This gear sits over the motor pinion's housing in a small servo. Height 0 is the underside of its wheel.
- It turns at 692 rpm on a 1.5 mm hardened pin, greased. The pin stands in a fixed post, 4 across, whose top at 3.85 is the running seat.
- Round the post's foot is a fixed hood, 6.1 across, up to 1.85.
- Input: pinion of 10 teeth, module 0.3, shift 0.6, tip 3.87, centres 9.15, up to 1.95. Reduction 5.
- Output: wheel of 27 teeth, module 0.5, tip 14.95, same centres, from 6.8 to 10.4. Reduction 3.375.
- Between those two, on their axis, turns a pinion 8.35 across.
- Below the input pinion, on the same axis, turns a wheel 15.92 across, whose top is at -0.25.
- A fixed boss above begins at 10.55.
- At stall the teeth carry 15 N below and 49 N above, both ways round.
- Needed: 50,000 a year, with bores that spread over 0.065.

The input wheel has to lie around the hood while the bore can only begin above the post. So the gear is shaped like a hat: a 50-tooth wheel as the brim, 15.56 across and 1.7 thick, a hollow crown over the hood, and an 8-tooth pinion on top. The crown is 8.8 outside with a 1 mm wall. That leaves 0.35 round the hood and over 0.5 to the neighbouring pinion.

A bore through the pinion and crown top alone would end 1.4 above the post. A sleeve inside the hat reaches down to the post and makes the bore 6.55 long. Its lead-in leaves 6.25 to bear; with the 0.03 of play as drawn the gear cocks by 0.03 / 6.25, about 0.28 degrees. The bores spread from 1.52 to 1.585, so the loosest has 0.085 of play and cocks by 0.085 / 6.25, about 0.78 degrees. The rim then dips by up to 0.11, within the 0.25 to the wheel below.

It is injection moulded in unfilled acetal, both toothings in the same mould half. Three dimples under the wheel hold the gate stubs 0.4 clear of its face.

The part in FreeCAD (millimetres):

```python
"""Second gear. A wheel with dimples for its gates, a hollow hat that clears the hood, a sleeve down to the hood's post, and a pinion on top."""

import math
import FreeCAD as App
import Part
from FreeCAD import Vector

DRAFT, SHORT_DRAFT = 0.5, 1.5  # deep walls, short walls


class Mesh:
    def __init__(self, module, pinion, wheel, centres, face, shift, pinion_d, wheel_d, backlash):
        self.module, self.pinion, self.wheel = module, pinion, wheel
        self.centres, self.face = centres, face
        self.shift = shift  # the pinion's
        self.pinion_d, self.wheel_d, self.backlash = pinion_d, wheel_d, backlash


MOTOR_CENTRES, OUTPUT_CENTRES = 9.15, 11.4  # from the middle pin
MESH_1 = Mesh(0.3, 9, 52, MOTOR_CENTRES, 1.2, 0.45, 3.5, 15.92, 0.06)  # motor to gear 1
MESH_2 = Mesh(0.3, 10, 50, MOTOR_CENTRES, 1.7, 0.6, 3.87, 15.56, 0.05)  # gear 1 to gear 2
MESH_3 = Mesh(0.5, 8, 27, MOTOR_CENTRES, 3.6, 0.53, 5.38, 14.95, 0.06)  # gear 2 to gear 3
MESH_4 = Mesh(0.65, 10, 24, OUTPUT_CENTRES, 4.6, 0.48, 8.35, 16.95, 0.07)  # gear 3 to output
PRESSURE_ANGLE = 20
TIP_CLEARANCE, BROAD_TIP_CLEARANCE = 0.25, 0.32  # modules; the broad tips of gear 2 need more in the round roots of their pinion


def involute(angle):
    return math.tan(angle) - angle


def profile_shift(mesh, teeth):
    """The wheel takes what the centres leave."""
    pressure, half_sum = math.radians(PRESSURE_ANGLE), (mesh.pinion + mesh.wheel) / 2
    working = math.acos(mesh.module * half_sum * math.cos(pressure) / mesh.centres)
    return mesh.shift if teeth == mesh.pinion else half_sum * (involute(working) - involute(pressure)) / math.tan(pressure) - mesh.shift


def lean(height, angle=DRAFT):
    """How far a drafted or bevelled face moves over a height."""
    return height * math.tan(math.radians(angle))


RUNNING = 0.03
PLAY = 0.1
LEAD_IN = 0.3
INSIDE_R = 0.4
DECK_Z = 22.9
GEAR_GAP, DECK_GAP = 0.25, 0.2  # between faces that pass each other; under the rim of gear 1
GATE_RECESS = 0.4  # the gates of gears 1 to 3 lie this far under their faces
GEAR_1_Z = DECK_Z + DECK_GAP
GEAR_2_Z = GEAR_1_Z + MESH_1.face + GEAR_GAP
GEAR_3_Z = GEAR_2_Z + MESH_2.face + GEAR_GAP
WHEEL_3_Z = GEAR_3_Z + MESH_4.face + GEAR_GAP
GEAR_TOP_Z = WHEEL_3_Z + MESH_3.face
PIN_D = 1.5
GEAR_BORE = PIN_D + RUNNING
HAT_D, HAT_WALL, HAT_TOP, SLEEVE_D = 8.8, 1, 1.3, 3.6  # gear 2 sits over the hood like a hat; a sleeve inside it lengthens the bore
DIMPLE_R, DIMPLE_D, GATES = 5, 1.8, 3
HOOD_TOP_Z = 28.4


def polar(radius, angle, z=0):
    return Vector(radius * math.cos(math.radians(angle)), radius * math.sin(math.radians(angle)), z)


def gear_outline(mesh, teeth, z, toward):
    """Involute teeth with fully rounded roots, at height z. A wheel turns a tooth, a pinion a gap, to the angle toward."""
    is_pinion, pressure, step = teeth == mesh.pinion, math.radians(PRESSURE_ANGLE), 360 / teeth
    tip_d, mate_d = (mesh.pinion_d, mesh.wheel_d) if is_pinion else (mesh.wheel_d, mesh.pinion_d)
    base_r, tip_r = mesh.module * teeth / 2 * math.cos(pressure), tip_d / 2
    clearance = BROAD_TIP_CLEARANCE if is_pinion and mesh == MESH_2 else TIP_CLEARANCE
    root_r = mesh.centres - mate_d / 2 - clearance * mesh.module
    thickness = math.pi / 2 + 2 * profile_shift(mesh, teeth) * math.tan(pressure) - mesh.backlash / 2 / mesh.module

    def roll(r):
        return math.acos(min(base_r / r, 1))

    def half_tooth(r):
        return math.degrees(thickness / teeth + involute(pressure) - involute(roll(r)))

    foot_r = root_r
    for _ in range(10):  # the flank ends where the round of the root is tangent to it
        half_gap = math.radians(step / 2 - half_tooth(foot_r))
        foot_r = root_r * math.cos(roll(foot_r) + half_gap) / (math.cos(roll(foot_r)) - math.sin(half_gap))
    radii = [foot_r + (tip_r - foot_r) * share for share in (0, 0.1, 0.2, 0.35, 0.55, 0.75, 1)]
    edges = []
    for k in range(teeth):
        middle = toward + step * (k + is_pinion / 2)
        rising = [polar(r, middle - half_tooth(r), z) for r in radii]
        falling = [polar(r, middle + half_tooth(r), z) for r in reversed(radii)]
        next_foot = polar(foot_r, middle + step - half_tooth(foot_r), z)
        for points in (rising, falling):
            flank = Part.BSplineCurve()
            flank.interpolate(points)
            edges.append(flank.toShape())
            if points is rising:
                edges.append(Part.Arc(rising[-1], polar(tip_r, middle, z), falling[0]).toShape())
        edges.append(Part.Arc(falling[-1], polar(root_r, middle + step / 2, z), next_foot).toShape())
    return Part.Face(Part.Wire(edges))


def circle_at(part, radius, z):
    """The round edges of that radius at height z."""
    return [
        edge for edge in part.Edges
        if isinstance(edge.Curve, Part.Circle) and abs(edge.Curve.Radius - radius) < PLAY and abs(edge.Curve.Center.z - z) < 0.01
    ]


hat_h, sleeve_z = WHEEL_3_Z - GEAR_GAP - GEAR_2_Z, HOOD_TOP_Z - GEAR_2_Z
room_h, room_r = hat_h - HAT_TOP, HAT_D / 2 - HAT_WALL
hat_top_r = HAT_D / 2 - lean(hat_h, SHORT_DRAFT)
room_top_r = room_r - lean(room_h, SHORT_DRAFT)
sleeve_top_r = SLEEVE_D / 2 + lean(room_h - sleeve_z, SHORT_DRAFT)
gear_h = GEAR_TOP_Z - GEAR_2_Z

gear = gear_outline(MESH_2, MESH_2.wheel, 0, 90).extrude(Vector(0, 0, MESH_2.face))
gear = gear.fuse(Part.makeCone(HAT_D / 2, hat_top_r, hat_h)).removeSplitter()
gear = gear.makeFillet(HAT_WALL, circle_at(gear, hat_top_r, hat_h))
gear = gear.makeFillet(INSIDE_R, circle_at(gear, HAT_D / 2, MESH_2.face))

pinion = gear_outline(MESH_3, MESH_3.pinion, hat_h, 90).extrude(Vector(0, 0, gear_h - hat_h))
gear = gear.fuse(pinion).removeSplitter()

gear = gear.cut(Part.makeCone(room_r, room_top_r, room_h))
sleeve = Part.makeCone(SLEEVE_D / 2, sleeve_top_r, room_h - sleeve_z, Vector(0, 0, sleeve_z))
gear = gear.fuse(sleeve).removeSplitter()
gear = gear.makeFillet(INSIDE_R, circle_at(gear, room_top_r, room_h) + circle_at(gear, sleeve_top_r, room_h))

for k in range(GATES):
    gear = gear.cut(Part.makeCone(DIMPLE_D / 2, DIMPLE_D / 2 - GATE_RECESS / 2, GATE_RECESS, polar(DIMPLE_R, k * 360 / GATES)))
gear = gear.cut(Part.makeCylinder(GEAR_BORE / 2, gear_h + 2, Vector(0, 0, -1)))
gear = gear.makeChamfer(LEAD_IN, circle_at(gear, GEAR_BORE / 2, sleeve_z))

result = gear
Part.show(result)
```
